We need the piece that joins the lid of a storage bed to its lifting gear on the right side. All positions are from the short link's pivot, with the lid shut.

Towards the foot are the long link's pivot, 265 mm away at the same height, and the strut's stud, 359 away and 19 up. The lid's underside is 40 mm up. It has M8 threads 161.4 and 426.9 mm towards the foot, 26 mm inboard of the face on which the links' washers seat. The links turn on rivets with 8 mm tails. The stud has a 10 mm tail, set flush in that same face; the strut itself sits inboard.

The lid must be squared on the box by about 1 mm each way at these threads. Stored bedding begins 50 mm inboard of the links' face. Pushed shut, the lid presses with up to 1100 N at the foot-side thread; once shut, the strut pushes with 1560 N at 16 degrees. Dry indoor use, 400 right-hand pieces a year.

An angle gives both faces at once: a web for the pivots and a flange under the lid. I cut it by laser from 4 mm S355, bend it with an 8 mm inside radius and powder-coat it.

The flange is 42 mm wide, which holds the bolts at 26 mm and stays clear of the bedding. Its bolt holes are 11 mm, so an M8 bolt can shift 1.5 mm each way; large washers cover them.

The web is 40 mm deep, and the link pivots lie on its lower edge, so rounded lugs of 15 mm radius carry them below it. The arm is 467 mm long, from 25 mm beyond the foot-side bolt to the end of the short link's lug.

While the lid is pushed shut, 1100 N at the foot-side bolt acts 68 mm from the strut's stud: 75 N·m, or roughly 55 MPa in the web there. The stud's hole is 10.2 mm, countersunk to 13 on the outer face.

The model, in CadQuery:

```python
"""Right arm. x = 0 is the outer face of the web, y runs from the bed's middle towards the head, and z from the floor up.
The short link's pivot is at y = 825, z = 200."""

import cadquery as cq

LENGTH = 1900
HEIGHT = 240
CLOTH = 1
FOAM = 5
CORE = CLOTH + FOAM  # inset of the walls and of the lid frame
TUBE_W = 30
BAYS = 7
RAIL = CORE + TUBE_W / 2
BAR_PITCH = (LENGTH - 2 * RAIL) / BAYS
BAR_Y = [(k + 0.5) * BAR_PITCH for k in (1, 2)]  # the lid's M8 threads
SHORT_TOP = (825, 200)
LONG_TOP = (560, 200)
STRUT_TOP = (466, 219)
PLATE = 4
BEND_R = 8
LUG_R = 15
BLEND_R = 6
ARM_Y, ARM_DEPTH, ARM_FLANGE, ARM_BOLT_IN = (BAR_Y[0] - 25, SHORT_TOP[0] + LUG_R), 40, 42, 26
ARM_HOLE = 11
HOLE_PLAY = 0.2
RIVET_D = 8
STUD_TAIL = 10
STUD_SINK = 13


def arm_face(top=HEIGHT):
    """Side view of the lid arm, up to the height top."""
    bottom = HEIGHT - ARM_DEPTH
    return (
        cq.Workplane("YZ")
        .moveTo(ARM_Y[0], top)
        .lineTo(ARM_Y[1], top)
        .lineTo(ARM_Y[1], bottom)
        .threePointArc((SHORT_TOP[0], bottom - LUG_R), (SHORT_TOP[0] - LUG_R, bottom))
        .lineTo(LONG_TOP[0] + LUG_R, bottom)
        .threePointArc((LONG_TOP[0], bottom - LUG_R), (LONG_TOP[0] - LUG_R, bottom))
        .lineTo(ARM_Y[0], bottom)
        .close()
        .extrude(ARM_FLANGE, both=True)
        .edges("|X").edges("<Y").edges("<Z")
        .fillet(LUG_R)
        .edges("|X")
        .filter(
            lambda e: abs(e.Center().z - LONG_TOP[1]) < 0.01
            and STRUT_TOP[0] < e.Center().y < SHORT_TOP[0]
        )
        .fillet(BLEND_R)
        .pushPoints([LONG_TOP, SHORT_TOP])
        .circle((RIVET_D + HOLE_PLAY) / 2)
        .extrude(ARM_FLANGE, both=True, combine="cut")
    )


angle = (
    cq.Workplane("XZ", origin=(0, ARM_Y[1], 0))
    .moveTo(0, HEIGHT - 2 * ARM_DEPTH)
    .lineTo(0, HEIGHT - PLATE - BEND_R)
    .tangentArcPoint((-PLATE - BEND_R, HEIGHT), relative=False)
    .lineTo(-ARM_FLANGE, HEIGHT)
    .lineTo(-ARM_FLANGE, HEIGHT - PLATE)
    .lineTo(-PLATE - BEND_R, HEIGHT - PLATE)
    .tangentArcPoint((-PLATE, HEIGHT - PLATE - BEND_R), relative=False)
    .lineTo(-PLATE, HEIGHT - 2 * ARM_DEPTH)
    .close()
    .extrude(ARM_Y[1] - ARM_Y[0])
    .intersect(arm_face())
)
angle = angle.edges("|Z").edges("<X").fillet(BLEND_R)
angle = (
    angle.copyWorkplane(cq.Workplane("XY", origin=(0, 0, HEIGHT)))
    .pushPoints([(-ARM_BOLT_IN, y) for y in BAR_Y])
    .hole(ARM_HOLE, PLATE)
)
angle = (
    angle.copyWorkplane(cq.Workplane("YZ"))
    .pushPoints([STRUT_TOP])
    .cskHole(STUD_TAIL + HOLE_PLAY, STUD_SINK, 90, PLATE)
)

result = angle
```
